Design the left wing of a toy airliner. It carries an engine pod with a lamp. Datum: x forward, y outward from the centre plane, z up from the floor.

- Root: sits in a side panel's socket at y 35.5, from x −17 to 42, 11.8 mm high. Two 2.2 mm screws come outward through the panel at x 5, z 47.5 and x 24, z 45.8; their tips reach y 41.9.
- Pod: axis at y 71.5, z 22; an oval 35.2 mm wide and 31.3 mm high at x 19. It runs from x −9, where it is 23 mm wide and 20.5 mm high, to x 33, where it is 33.6 mm wide and 29.9 mm high. One screw comes up through it at x 21.5, and its lamp sits in its top at x 8. A round exhaust cone, 15 mm across, stands out of its rear end.
- Lamp leads: enter through the panel at x 17.5, z 47, and go down to the pod.
- A separate flat cover closes the underside, with screws at x 8, y 50 and x −14, y 85.
- Tip: no further out than y 130.
- Load: a child lifts the 420 g toy by the tip.
- 100,000 a year, low cost.

A hollow ABS moulding gives a full-looking wing with little plastic. The skin is 1.8 mm and the whole underside is one sloping plane, so the mould parts there and the core fills the inside. The root is open, which lets the lamp leads in.

The wing tapers from a 59 mm chord at the root to a tip at y 118, with a small winglet just inside it. Lifting by the tip puts 4.1 N × 82 mm = 0.34 N·m on the root. The screws sit about 6 mm below the root's upper edge, which bears on the panel, so each pulls with roughly 28 N. Each therefore gets a solid block 4.8 mm wide, with about 6 mm of thread.

The pylon is moulded on and hollow. Its lower end is cut to the pod's oval with 0.1 mm to spare, so the pod seats without rocking, and a post inside takes the pod's screw. An opening in the pylon's inboard side passes the leads. Two more posts take the cover. Flap lines are grooves 0.25 mm deep.

The model, in CadQuery:

```python
"""Wing left."""

import math
import cadquery as cq

SKIN = 1.8
DRAFT = 0.7  # degrees
PILOT_D = 1.8
BOSS_D = 4.8
WING = [
    (35.5, -17, 42, 11.8, 0.42), (45, -18.6, 35.2, 11.2, 0.4), (55, -21.5, 28, 10.4, 0.36), (80, -32, 10, 8.2, 0.28),
    (103, -41.6, -6.6, 6.6, 0.2), (111, -45.5, -15, 6, 0.2), (115.5, -47.5, -25, 5.2, 0.2), (118, -47, -37, 4, 0.2),
]
FOIL = [(1, 0), (0.998, 0.25), (0.99, 0.48), (0.962, 0.68), (0.9, 0.83), (0.79, 0.93), (0.62, 0.98), (0.35, 0.998), (0, 1)]  # share of the half chord, share of the thickness
WING_Z, WING_PITCH, WING_RISE = 42.5, 0.075, 0.05  # the flat underside, and its slopes
FLAP_HINGE, FLAP_ENDS = [(-9.5, 37), (-9.8, 54), (-28.6, 104)], [(-9.8, 41, -17.2, 40.6), (-12.4, 62, -22.5, 59.5), (-21.4, 86, -31.5, 82), (-28.5, 103.5, -39, 100)]
LINE_W, LINE_DEPTH = 0.5, 0.25  # the flaps' grooves
WINGLET, WINGLET_TOP = (-46.2, -37, 111.6, 116.3, 2.3), 58.8
WING_ROOT_SCREWS = [(5, 47.5), (24, 45.8)]  # x, z
WING_COVER_SCREWS = [(8, 50), (-14, 85)]
POD_Y, POD_Z, POD_OVAL = 71.5, 22, 0.89
POD_WIDEST = 19
POD_REAR = [(-9, 11.5), (-4, 14), (4, 16.3), (12, 17.3), (POD_WIDEST, 17.6)]  # x, half width
POD_FRONT = [(POD_WIDEST, 17.6), (26, 17.35), (33, 16.8)]
POD_SCREW_X = 21.5
PYLON_REAR, PYLON_FRONT, PYLON_HALF, PYLON_TOP = -15, 29.5, 6, 48.8
EXHAUST_D = 15


def rect(u0, u1, v0, v1, r=0):
    return [(u0, v0, r), (u1, v0, r), (u1, v1, r), (u0, v1, r)]


def outline(corners, height, inset=0):
    """The closed wire through counterclockwise corners (x, y, radius), moved inward by inset, at a height given as a function of x and y."""
    points = [cq.Vector(x, y) for x, y, _ in corners]
    bends = []
    for k, p in enumerate(points):
        a, b = (p - points[k - 1]).normalized(), (points[(k + 1) % len(points)] - p).normalized()
        p = p + cq.Vector(-a.y - b.y, a.x + b.x) * (inset / (1 + a.dot(b)))
        if corners[k][2]:
            turn = math.atan2(a.cross(b).z, a.dot(b))
            r = corners[k][2] - inset
            run = r * math.tan(turn / 2)
            bends.append([p - a * run, p + (b - a).normalized() * (r / math.cos(turn / 2) - r), p + b * run])
        else:
            bends.append([p])
    bends = [[cq.Vector(p.x, p.y, height(p.x, p.y)) for p in bend] for bend in bends]
    edges = []
    for bend, following in zip(bends, bends[1:] + bends[:1]):
        if len(bend) > 1:
            edges.append(cq.Edge.makeThreePointArc(*bend))
        edges.append(cq.Edge.makeLine(bend[-1], following[0]))
    return cq.Wire.assembleEdges(edges)


def slab(corners, h0, h1, inset=0):
    """An outline raised from h0 to h1; it narrows by its draft."""
    shrink = abs(h1 - h0) * math.tan(math.radians(DRAFT))
    return cq.Solid.makeLoft([outline(corners, lambda x, y: h0, inset), outline(corners, lambda x, y: h1, inset + shrink)], True)


def rod(at, h0, h1, d, draft=DRAFT):
    """A round pin, d across at h0, that narrows toward h1."""
    tip = d / 2 - abs(h1 - h0) * math.tan(math.radians(draft))
    return cq.Solid.makeCone(d / 2, tip, abs(h1 - h0), cq.Vector(*at, h0), cq.Vector(0, 0, h1 - h0))


def pilot(at, h0, h1):
    """A hole in which a tapping screw cuts its own thread."""
    return rod(at, h0, h1, PILOT_D, 0.6)


def cushion(corners, base, top, edge):
    """An outline raised from base to top with an edge that rounds over by edge. base and top are heights, or planes given as functions of x and y."""
    base, top = (h if callable(h) else lambda x, y, h=h: h for h in (base, top))
    wires = []
    for angle in (4, 22, 40, 58, 76):
        rise = (math.sin(math.radians(angle)) - math.sin(math.radians(4))) / (math.sin(math.radians(76)) - math.sin(math.radians(4)))
        inset = edge * (math.cos(math.radians(4)) - math.cos(math.radians(angle))) / 0.75
        wires.append(outline(corners, lambda x, y: base(x, y) + rise * (top(x, y) - base(x, y)), inset))
    return cq.Solid.makeLoft(wires)


def even(rows, count, sizes):
    """Rows at even steps, on curves that pass through the given ones and never overshoot them."""
    steps = [math.hypot(b[0] - a[0], 2 * max(abs(b[k] - a[k]) for k in sizes)) for a, b in zip(rows, rows[1:])]
    rates = [[(v - u) / h for u, v in zip(a, b)] for a, b, h in zip(rows, rows[1:], steps)]
    slopes = [rates[0], *([2 * p * q / (p + q) if p * q > 0 else 0 for p, q in zip(a, b)] for a, b in zip(rates, rates[1:])), rates[-1]]
    ends, out = [sum(steps[:k]) for k in range(len(rows))], []
    for i in range(count):
        s = i * ends[-1] / (count - 1)
        k = min(sum(end <= s for end in ends) - 1, len(steps) - 1)
        t, h = (s - ends[k]) / steps[k], steps[k]
        out.append([(1 + 2 * t) * (1 - t) ** 2 * a + t * (1 - t) ** 2 * h * p + t * t * (3 - 2 * t) * b + t * t * (t - 1) * h * q for a, b, p, q in zip(rows[k], rows[k + 1], slopes[k], slopes[k + 1])])
    return out


def slopes_of(rows, k):
    near = [(rows[max(i - 1, 0)], rows[min(i + 1, len(rows) - 1)]) for i in range(len(rows))]
    return [(b[k] - a[k]) / (b[0] - a[0]) for a, b in near]


def wing_base(x, y):
    return WING_Z - WING_PITCH * x + WING_RISE * (y - WING[0][0])


def wing_section(y, rear, front, thick, camber, wall=0, sink=0):
    points = []
    for u, rise in [(-u, rise) for u, rise in FOIL] + FOIL[-2::-1]:
        x = (front + rear) / 2 + u * ((front - rear) / 2 - 0.6 * rise)
        points.append(cq.Vector(x, y, wing_base(x, y) - sink + rise * (thick * (1 - camber * (u - 0.1) ** 2) - wall + sink)))
    top = cq.Edge.makeSpline(points, parameters=list(range(len(points))))
    return cq.Wire.assembleEdges([top, cq.Edge.makeLine(points[-1], points[0])])


def wing_body(wall=0):
    """The left wing as one solid, or the room inside it, which runs past the root and the underside."""
    rows = even(WING, 22, (1, 2))
    if not wall:
        return cq.Solid.makeLoft([wing_section(*row) for row in rows])
    inner = [(y - (k == 0), rear + wall * math.hypot(1, a), front - wall * math.hypot(1, b), thick, camber) for k, ((y, rear, front, thick, camber), a, b) in enumerate(zip(rows, slopes_of(rows, 1), slopes_of(rows, 2))) if y < WING[-1][0] - wall]
    return cq.Solid.makeLoft([wing_section(*row, wall, 0.4) for row in inner])


def oval(rows):
    """A pod's oval barrel along x through rows of x and half width."""
    return cq.Solid.makeLoft([
        cq.Wire.makeEllipse(half, half * POD_OVAL, cq.Vector(x, POD_Y, POD_Z), cq.Vector(1, 0, 0), cq.Vector(0, 1, 0))
        for x, half in rows
    ])


def pod_body(grow=0):
    rear = oval([(x - grow * (x < 0), half + grow) for x, half in POD_REAR])
    return cq.Workplane(obj=rear).union(oval([(x, half + grow) for x, half in POD_FRONT]))


def pylon_plan():
    return [(PYLON_REAR, POD_Y - PYLON_HALF, 3), (PYLON_FRONT, POD_Y - PYLON_HALF, 5.5), (PYLON_FRONT, POD_Y + PYLON_HALF, 5.5), (PYLON_REAR, POD_Y + PYLON_HALF, 3)]


def cover_seat(at):
    return wing_base(*at) + 1.2


def make_wing_left():
    body = wing_body()
    wing = cq.Workplane(obj=body)

    lines = [[*FLAP_HINGE, *((x - LINE_W - 0.1, y) for x, y in FLAP_HINGE[::-1])]] + [[(a, b), (a, b + LINE_W), (c, d + LINE_W), (c, d)] for a, b, c, d in FLAP_ENDS]
    below = body.translate(cq.Vector(0, 0, -LINE_DEPTH))
    for line in lines:
        wing = wing.cut(cq.Workplane("XY").workplane(offset=44).polyline(line).close().extrude(16).cut(below))

    foot = cq.Workplane(obj=cushion(pylon_plan(), wing_base, POD_Z + EXHAUST_D / 2 + 0.2, 0.7)).cut(pod_body(0.1))
    pylon = cq.Workplane(obj=cushion(pylon_plan(), wing_base, PYLON_TOP, 2.6)).union(foot)
    wing = wing.union(pylon)
    wing = wing.union(cushion(rect(*WINGLET), 51.5, lambda x, y: WINGLET_TOP - 0.3 * (x + 45), 1.7))

    pylon_wall = cq.Workplane(obj=slab(pylon_plan(), 60, 35, inset=-0.3)).cut(slab(pylon_plan(), 28, 60, inset=1.6))
    room = cq.Workplane(obj=wing_body(SKIN)).cut(pylon_wall)
    for x, z in WING_ROOT_SCREWS:
        room = room.cut(slab(rect(x - 2.4, x + 2.4, 33, 42.5), 56, z - 2.3))
    for at in WING_COVER_SCREWS:
        room = room.cut(rod(at, 56, cover_seat(at), BOSS_D + 0.3))
    wing = wing.cut(room)

    well = cq.Workplane(obj=slab(pylon_plan(), 28, PYLON_TOP - 1.7, inset=1.6))
    wing = wing.cut(well.cut(rod((POD_SCREW_X, POD_Y), 52, 27, BOSS_D + 0.3)))
    wing = wing.cut(slab(rect(-2, 2, POD_Y - 8, POD_Y - 3), 28, 48))  # the lamp's wires

    wing = wing.cut(pilot((POD_SCREW_X, POD_Y), 37, PYLON_TOP - 1.6))
    wing = wing.cut(cq.Workplane("XZ", origin=(0, 34, 0)).pushPoints(WING_ROOT_SCREWS).circle(PILOT_D / 2).extrude(-8.6))
    for at in WING_COVER_SCREWS:
        wing = wing.cut(pilot(at, cover_seat(at), cover_seat(at) + 5.5))
    return wing


result = make_wing_left()
```
